Please design the pointer that tells the operator whether the breaker is connected, at test or disconnected. A rod behind the panel turns it; nobody turns it by hand.

Depths are from the panel's face. The dial sits in a round recess 23 mm wide and 5 deep, with a 12.5 mm hole in its floor. The rod comes through that hole and ends 4.8 deep. It is 6 mm thick, with two flats 4.5 apart that run back to 11.5 deep.

Marks on the panel stand 14 mm from the centre at 128°, 180° and 232°, counted anticlockwise from the right. The rod turns 52° from one to the next, and at "connected", 128°, its flats are parallel to that direction.

A clip stops the rod from coming forward; the dial must stop it from sliding back, and stay on without a screw. Loads are slight. It must be readable from a standing position. Indoors, up to 40 °C; 20,000 a year.

The dial is a disc with a ridge for a pointer and a hub that grips the rod, moulded in one piece from PC-ABS V0.

The disc is 22.4 mm across, about 0.3 mm clear in its recess. It is wider than the 12.5 hole, so it also keeps the rod from sliding back. The ridge, 20 long and 3.8 wide, stands 2.5 mm in front of the panel and so can be seen from above. It is the same at both ends. The marks span only 104°, so just one end can point at a mark, and it doesn't matter which way round the dial is pushed on.

The hub's socket has the rod's two flats, parallel to the ridge. Its 0.6° of mould draft does the holding: over 6.7 mm of rod the flats close by 2 × 6.7 × tan 0.6° = 0.14 mm, so the dial presses on without a screw. The disc is hollowed behind to a 2.2 mm web, so most of its face sinks little. Faint sinks remain along the solid ridge, 3.8 thick, and in front of the hub, whose wall is 2.4 to 3.1 mm at the web; they don't hinder reading.

The part in CadQuery (millimetres):

```python
"""Position dial. Z = 0 is the panel's face, and Z points out of it: depths are negative."""

import math

import cadquery as cq

DRAFT = 0.6
DIAL_STEP = 52
DIAL_SOCKET = (4.8, 11.5)
ROD_D = 6

(seat, hub), web = DIAL_SOCKET, -3.2
chamfer = 0.4
lean = math.tan(math.radians(DRAFT))

# Half section of the dial, with its inside corners chamfered
dial = (
    cq.Workplane("XZ")
    .polyline(
        [
            (0, -1),
            (11.2 - (seat - 1) * lean, -1),
            (11.2, -seat),
            (9.5, -seat),
            (9.5 - (seat + web - chamfer) * lean, web - chamfer),
            (9.5 - (seat + web) * lean - chamfer, web),
            (5.3 + chamfer, web),
            (5.3 - chamfer * lean, web - chamfer),
            (5.3 - (hub + web) * lean, -hub),
            (0, -hub),
        ]
    )
    .close()
    .revolve(360, (0, 0, 0), (0, 1, 0))
)


def pad(width, height, radius):
    return cq.Sketch().rect(width, height, angle=180 - DIAL_STEP).vertices().fillet(radius)


grip = cq.Workplane("XY", origin=(0, 0, -1)).placeSketch(pad(20, 3.8, 1.2)).extrude(3.5, taper=3)

# The chamfer round the grip's root; its upper part lies inside the grip
root = (
    cq.Workplane("XY", origin=(0, 0, -1))
    .placeSketch(pad(20 + 2 * chamfer, 3.8 + 2 * chamfer, 1.2 + chamfer))
    .extrude(2 * chamfer, taper=45 + 3 / 2)
)

# the taper grips the rod
socket = (
    cq.Workplane("XY", origin=(0, 0, -hub))
    .circle(ROD_D / 2)
    .extrude(hub + web, taper=DRAFT)
    .intersect(
        cq.Workplane("XY", origin=(0, 0, -hub))
        .rect(2 * ROD_D, 4.5)
        .extrude(hub + web, taper=DRAFT)
    )
    .rotate((0, 0, 0), (0, 0, 1), -DIAL_STEP)
)

result = dial.union(grip).union(root).cut(socket)
```
